- Carries a dicing blade on a spindle shaft at up to 60,000 rpm and 0.16 N·m, 0.25 N·m at peak, clockwise seen from the front.
- Datum: the plane of the blade's back.
- Shaft: cone 1 in 6, diameter 10 at 10 mm behind the datum and 8 at 2 mm in front; a collar stands 11 mm behind.
- Shaft nut: 11 mm across, from 3.5 to 10 mm in front; it pushes the mount onto the cone.
- Blade: bore 19.05, hub 5 mm thick.
- Blade nut: M16 x 1 left-handed, 27 mm across, bearing on the hub's front.
- Guard: leaves a radius of 31 mm, but only 12 mm from 7 mm behind the datum.
- Both nuts are turned from the front while the rotor is held there.
- Blade and shaft must be in electrical contact.
- Water and silicon slurry; 150 a year.

Runout matters most, so the cone's bore, the blade's seat and the flange face are ground in one holding, and the mount is then balanced. Stainless 420 can be hardened, withstands water and conducts.

The seat is 19.04 mm, 0.01 mm under the blade's bore. It is 4.5 mm long, shorter than the 5 mm hub, so the nut clamps the blade and not the seat. The flange is 34 mm across, wider than the nut, so the clamping force lands within it. Behind, it tapers to 18 mm and passes into the guard's narrow part. The mount ends 1 mm short of the shaft's collar, so that the cone seats first.

Where the seat meets the flange, an undercut goes into both faces, 0.5 mm wide and 0.3 mm deep in each. A sharp corner can't be ground: the wheel leaves a radius, and with 0.005 mm of play a side the blade would ride on it instead of lying flat. In the seat alone, the undercut would leave the wheel's radius on the flange. 3.7 mm of seat remain between it and the front chamfer, and the flange bears from 20.04 mm across outward.

An 11.5 mm well takes the shaft nut. A slot 3 mm wide across the front takes the key that holds the rotor. The left-hand thread is tightened by the blade's drag.

Taken as a thin ring, the flange's rim sees 7700 x (0.017 x 6283)² = 88 MPa, low for this steel.

The model, in CadQuery:

```python
"""Blade mount."""

import cadquery as cq

BLADE_BORE = 19.05

KEY_SLOT = (3, 1.2)
TAPER, NOSE_THREAD, MOUNT_THREAD = ((4, -2), (5, 10)), (6, 0.75, -9, -3.5), (16, 1, -10, -6)  # 1 in 6; both threads are left-handed
MOUNT_D, MOUNT_WELL_D, BLADE_SEAT_L, BLADE_PLAY = 34, 11.5, 4.5, 0.01
UNDERCUT_W, UNDERCUT_DEPTH = 0.5, 0.3  # in the blade's seat and in the flange face alike

(d, _, tip, root), seat, floor, well = MOUNT_THREAD, (BLADE_BORE - BLADE_PLAY) / 2, NOSE_THREAD[3], MOUNT_WELL_D / 2

mount = (
    cq.Workplane("XY")
    .polyline([
        (well, tip), (d / 2 - 0.6, tip), (d / 2, tip + 0.6), (d / 2, root), (d / 2 - 0.7, root), (d / 2 - 0.7, -BLADE_SEAT_L),
        (seat - 0.3, -BLADE_SEAT_L), (seat, 0.3 - BLADE_SEAT_L), (seat, -UNDERCUT_W),  # hub blade, bore 19.05
        (seat - UNDERCUT_DEPTH, -UNDERCUT_W), (seat - UNDERCUT_DEPTH, UNDERCUT_DEPTH),  # the grinding wheel runs out here
        (seat + UNDERCUT_W, UNDERCUT_DEPTH), (seat + UNDERCUT_W, 0),
        (MOUNT_D / 2, 0), (MOUNT_D / 2, 3), (9, 6), (9, TAPER[1][1]), *TAPER[::-1], (TAPER[0][0], floor), (well, floor),
    ])
    .close()
    .revolve(360, (0, 0, 0), (0, 1, 0))
)

# the blade tool's inner key holds the rotor here while either nut is turned
key_slot = cq.Workplane("XY").box(2 * d, KEY_SLOT[1], KEY_SLOT[0]).translate((0, tip + KEY_SLOT[1] / 2, 0))
mount = mount.cut(key_slot)

result = mount
```
